Pipette tips are sold 96 at a time in this removable deck, which sits between a kept base and lid. Heights are from the base's rim.

- Base: 117.5 × 81.5 mm outside. The opening is 114.7 × 78.7 mm at the rim, closing 1.5° a side downward; floor at −17.0 mm. The deck rests on the rim.
- Lid: same outline and opening, closing 2° a side upward; ceiling 17.9 mm above its own rim. The deck carries, centres and grips it. It lifts off with under 5 N, leaving the deck behind.
- Both boxes' walls are stiffer near their corners.
- Tips: 12 × 8 at 9 mm pitch. Each has a 4.3 mm neck, narrowing downward, below square-ended ribs 5.6 mm across. It extends 25.5 mm below those ends and 5.5 mm above. Clear floor by 2 mm, lid by 1 mm.
- Load: 100 N along a middle line of eight, sagging 0.5 mm at most; 50 N on one tip.
- 300,000 a year, discarded after use.

A throwaway piece in this number suits injection-moulded polypropylene. The top stands at 11.8 mm, which leaves the tips 3.3 mm above the floor and 2.0 mm below the lid. Holes of 4.6 mm give each neck 0.15 mm a side and also narrow downward.

The 1.5 mm top is too limp alone, so crossing ribs 10.3 mm deep run under it between every second line of holes. I estimate a sag of 0.44 mm; that and 50 N on one tip are to be tested.

A 1.4 mm flange rests on the base and carries the lid. Above and below it, two sets of eight ribs measure 115.0 × 79.0 mm across and spring the walls by 0.15 mm a side. The lower ones sit nearer the corners, where the base is stiffer, so the lid should let go first.

The skirt runs down into four corner legs. Their bevelled feet enter the base from up to 1.1 mm aside. The openings between them widen downward, so the tool needs no slides.

The model, in FreeCAD:

```python
"""Deck."""

import math
import FreeCAD as App
import Part
from FreeCAD import Vector

PITCH, COLUMNS, ROWS = 9, 12, 8  # ANSI/SLAS 4 well positions, which multichannel pipettes follow
PLAY = 0.25  # a side, from the deck's skirt to the base
GRIP = 0.15  # a side: the deck's ribs spring the walls of lid and base outward, and hold both by friction
BOX_L = 117.5
BOX_W = 81.5
BOX_R = 2.4
WALL = 1.4
BASE_DRAFT = 1.5
LID_DRAFT = 2
FLANGE_OUT, FLANGE_T = 0.3, 1.4
DECK_L, DECK_W, DECK_R, DECK_H = 112.5, 76.5, 2, 11.8
DECK_DRAFT, DECK_EDGE_R = 1, 0.6
STEP, STEP_H = 0.2, 3  # the top of the wall is set in
SKIRT_H, LEG_H, LEG_L, LEG_SLOPE = 4.4, 11, 9, 42
GUIDE_X, GUIDE_Y = 30.5, 21.5  # ribs that centre and grip the lid, two a side
GUIDE_T, GUIDE_H, GUIDE_LEAD, GUIDE_LEAD_H = 1.1, 6, 1.1, 4
NUB_X, NUB_Y = 45, 27  # low ribs on the legs, near the base's stiff corners, so that the lid comes off first
NUB_T, NUB_LEAD, NUB_LEAD_H = 1.1, 0.5, 2.4
FOOT_LEAD, FOOT_LEAD_H = 0.6, 2.5  # a bevel outside the feet leads them over the base's rim
DECK_WALL, TOP_T, SKIRT_DRAFT = 1.4, 1.5, 0.5  # the draft is inside
RIB_T, RIB_DRAFT, RIB_ROOT_R, RIB_EVERY = 0.8, 1, 0.3, 2  # crossing ribs under the top, at every second row and column
HOLE_PLAY = 0.15  # a side, round the tip's neck
TIP_DRAFT = 1
NECK_D = 4.3  # in the deck's hole
BOX = (BOX_L, BOX_W, BOX_R)
DECK = (DECK_L, DECK_W, DECK_R)
SKIRT_L, SKIRT_W = BOX_L - 2 * (WALL + PLAY), BOX_W - 2 * (WALL + PLAY)
SKIRT = (SKIRT_L, SKIRT_W, DECK_R)
GRIP_L, GRIP_W = BOX_L - 2 * (WALL - GRIP), BOX_W - 2 * (WALL - GRIP)  # over the guides and over the nubs
X, Y, Z = Vector(1, 0, 0), Vector(0, 1, 0), Vector(0, 0, 1)


def joined(arcs):
    """A closed wire of arcs, in order, with straight lines between them."""
    edges = []
    for arc, following in zip(arcs, arcs[1:] + arcs[:1]):
        edges += [arc, Part.makeLine(arc.Vertexes[-1].Point, following.Vertexes[0].Point)]
    return Part.Wire(edges)


def fillet_top(solid, radius):
    """The solid with a fillet round its top face."""
    top = max(solid.Faces, key=lambda face: face.CenterOfMass.z)
    return solid.makeFillet(radius, top.Edges)


def drafted(outline, grow, z, height, draft):
    """A block on an outline that is grown by so much a side; it narrows from z, upward or downward."""
    length, width, radius = outline
    lean = abs(height) * math.tan(math.radians(draft))
    sections = []
    for level, out in ((z, grow), (z + height, grow - lean)):
        r = radius + out
        x, y = length / 2 + out - r, width / 2 + out - r
        corners = ((x, y, 0), (-x, y, 90), (-x, -y, 180), (x, -y, 270))
        sections.append(joined([Part.makeCircle(r, Vector(cx, cy, level), Z, a, a + 90) for cx, cy, a in corners]))
    return Part.makeLoft(sections, True, True)


def rib_bars(x, y, thickness, height, draft, lead, lead_h):
    """Two bars each way across the deck, whose round ends stand out of its wall as gripping ribs with a lead-in."""
    bars = []
    for span, offset, angle in ((GRIP_L, y, 0), (GRIP_W, x, 90)):
        slots = []
        for z, back in ((0, 0), (height - lead_h, 0), (height, lead)):
            lean = z * math.tan(math.radians(draft))
            r = thickness / 2 - lean
            end = span / 2 - lean - back - r
            slots.append(
                joined([
                    Part.makeCircle(r, Vector(end, 0, z), Z, -90, 90),
                    Part.makeCircle(r, Vector(-end, 0, z), Z, 90, 270),
                ])
            )
        bar = Part.makeLoft(slots, True, True)
        for side in (-1, 1):
            bars.append(bar.translated(Vector(0, side * offset, 0)).rotated(Vector(0, 0, 0), Z, angle))
    return bars[0].multiFuse(bars[1:])


def room_spans(length, count):
    """Start and end of each room along one direction, with ribs between the rooms."""
    spacing = RIB_EVERY * PITCH
    ribs = [(i - count / 2) * spacing for i in range(1, count)]
    starts = [-length / 2] + [rib + RIB_T / 2 for rib in ribs]
    ends = [rib - RIB_T / 2 for rib in ribs] + [length / 2]
    return list(zip(starts, ends))


def deck_cells():
    """The rooms under the deck's top, one for every four tips, that leave crossing ribs between them."""
    height = DECK_H - TOP_T
    lean = height * math.tan(math.radians(RIB_DRAFT))
    cells = []
    for x1, x2 in room_spans(DECK_L - 2 * DECK_WALL, COLUMNS // RIB_EVERY):
        for y1, y2 in room_spans(DECK_W - 2 * DECK_WALL, ROWS // RIB_EVERY):
            sections = []
            for z, d in ((0, 0), (height, lean)):
                a, b = Vector(x1 + d, y1 + d, z), Vector(x2 - d, y1 + d, z)
                c, e = Vector(x2 - d, y2 - d, z), Vector(x1 + d, y2 - d, z)
                sections.append(Part.makePolygon([a, b, c, e, a]))
            cells.append(fillet_top(Part.makeLoft(sections, True, True), RIB_ROOT_R))
    return cells


def skirt_block():
    """The skirt's outside, down to the feet and their bevel, whose height is measured along the drafted wall."""
    draft = math.radians(BASE_DRAFT)
    bevel_h = FOOT_LEAD_H * math.cos(draft)
    bevel = math.degrees(math.atan2(FOOT_LEAD + FOOT_LEAD_H * math.sin(draft), bevel_h))
    wall_h = LEG_H - bevel_h
    wall = drafted(SKIRT, 0, 0, -wall_h, BASE_DRAFT)
    return wall.fuse(drafted(SKIRT, -wall_h * math.tan(draft), -wall_h, -bevel_h, bevel))


# stepped wall and flange
deck = fillet_top(drafted(DECK, -STEP, 0, DECK_H, DECK_DRAFT), DECK_EDGE_R)
deck = deck.fuse(drafted(DECK, 0, 0, DECK_H - STEP_H, DECK_DRAFT))
deck = deck.fuse(drafted(BOX, FLANGE_OUT, 0, FLANGE_T, DECK_DRAFT))

# guides for the lid, and nubs for the base
guides = rib_bars(GUIDE_X, GUIDE_Y, GUIDE_T, GUIDE_H, LID_DRAFT, GUIDE_LEAD, GUIDE_LEAD_H)
nubs = rib_bars(NUB_X, NUB_Y, NUB_T, SKIRT_H, BASE_DRAFT, NUB_LEAD, NUB_LEAD_H)
deck = deck.fuse(guides.translated(Vector(0, 0, FLANGE_T))).fuse(nubs.rotated(Vector(0, 0, 0), X, 180))

# skirt, bevelled at the feet and cut back between the corner legs
deck = deck.fuse(skirt_block()).cut(drafted(SKIRT, -DECK_WALL, -LEG_H, LEG_H, SKIRT_DRAFT))
for along, across, side in ((X, Y, SKIRT_L), (Y, X, SKIRT_W)):
    low = side / 2 - LEG_L
    high = low - (LEG_H - SKIRT_H) / math.tan(math.radians(LEG_SLOPE))
    corners = [(-low, -LEG_H), (low, -LEG_H), (high, -SKIRT_H), (-high, -SKIRT_H), (-low, -LEG_H)]
    profile = Part.makePolygon([along * u + Z * v - across * BOX_L for u, v in corners])
    gap = Part.Face(profile).extrude(across * (2 * BOX_L))
    deck = deck.cut(gap)
deck = deck.cut(deck_cells())

# holes, narrowing downward like the tips
hole_r = NECK_D / 2 + HOLE_PLAY
hole = Part.makeCone(hole_r - TOP_T * math.tan(math.radians(TIP_DRAFT)), hole_r, TOP_T)
holes = []
for column in range(COLUMNS):
    for row in range(ROWS):
        x = (column - (COLUMNS - 1) / 2) * PITCH
        y = (row - (ROWS - 1) / 2) * PITCH
        holes.append(hole.translated(Vector(x, y, DECK_H - TOP_T)))
deck = deck.cut(holes)

result = deck.removeSplitter()
Part.show(result)
```
